A robot's camera housing holds a visible camera above a thermal one. This part closes the front end and lets both look out. Datum: the tube's front end face and centre line.

- Tube: 66 × 84 mm outside, 20 mm corners, 3 mm wall; the joint is bedded in sealant.
- Visible camera: axis 15 mm above centre, lens 24 mm across, ending 1 mm inside the tube. It looks through a glued glass pane, 30 mm across and 2 mm thick.
- Thermal camera: axis 21 mm below centre. Its own sealed lens, 20 mm across, reaches 3 mm out of the tube and must not look through glass.
- Both camera bodies end 13 mm inside the tube.
- A 2.9 mm tapping screw enters from above, 6 mm in from the end, and holds a sunshield too.
- Dust, damp and ammonia.
- 100 a year.

Two round openings, a stepped outline and a screw hole: at 100 a year a mould would not pay, and nothing here needs metal. The nose is printed in PA12 powder and painted.

A 4 mm face follows the tube's outline, and a 12 mm plug enters the tube with 0.2 mm of play for the sealant. It stops 1 mm short of the camera bodies.

The glass lies in a recess 30.3 mm across and 2 mm deep, so it ends flush and holds no dirt. Behind it the bore narrows to 26 mm, which leaves a ledge about 2 mm wide for the glue and still clears the 24 mm lens.

The thermal lens passes through a plain 20.6 mm hole and ends 1 mm behind the face, where it is shielded from knocks. Left empty, the 0.3 mm gap round this lens would let dust, damp and ammonia into the housing. So before the nose is pushed on, the lens barrel is coated all round with the tube joint's sealant, thicker than the gap and only over the 10 mm next to the camera body. The hole's edge wipes the surplus back towards the camera, the gap is filled and the lens's front stays clean. Between the two openings about 10 mm of material remains. The tapping screw cuts its own thread in a 2.4 mm hole.

CAD program (build123d, mm):

```python
"""Camera nose. The tube's centre line is the x axis, and its front end face lies at x = 56; x runs forward and z up."""

from build123d import *

UP = (0, 0, 1)
RIGHT = (1, 0, 0)
PILOT = 2.4
GAP = 0.3  # round printed pieces
TUBE = (66, 84)
TUBE_R = 20
TUBE_WALL = 3
TUBE_X = (-122, 56)
PLUG_L = 12
END_T = 4
SHIELD_SCREWS = (TUBE_X[0] + PLUG_L / 2, TUBE_X[1] - PLUG_L / 2)
ZOOM_Z = 15
THERMAL_Z = -21
PANE = 30
THERMAL_LENS = 20


def on(point, way, across=None):
    """The place at a point whose z runs along way."""
    return Location(Plane(origin=point, x_dir=across, z_dir=way))


def holes(points, face, d, depth):
    """Holes into a face that looks along face."""
    with Locations(*[on(p, face) for p in points]):
        Cylinder(d / 2, depth, align=(Align.CENTER, Align.CENTER, Align.MAX), mode=Mode.SUBTRACT)


def rounded(plane, size, radius, *middles):
    with BuildSketch(plane) as sketch:
        with Locations(*middles or [(0, 0)]):
            RectangleRounded(size[0], size[1], radius)
    return sketch.sketch


def tube_section(x, inset=0):
    return rounded(Plane.YZ.offset(x), [v - 2 * inset for v in TUBE], TUBE_R - inset)


face = TUBE_X[1] + END_T
with BuildPart() as nose:
    extrude(tube_section(TUBE_X[1]), END_T)
    extrude(tube_section(TUBE_X[1], TUBE_WALL + 0.2), -PLUG_L)
    holes([(face, 0, ZOOM_Z)], RIGHT, PANE + GAP, 2)
    holes([(face, 0, ZOOM_Z)], RIGHT, PANE - 4, END_T + PLUG_L)
    holes([(face, 0, THERMAL_Z)], RIGHT, THERMAL_LENS + 2 * GAP, END_T + PLUG_L)  # the tube joint's sealant fills the gap round the lens
    holes([(SHIELD_SCREWS[1], 0, TUBE[1] / 2 - TUBE_WALL)], UP, PILOT, 9.5)

result = nose.part
```
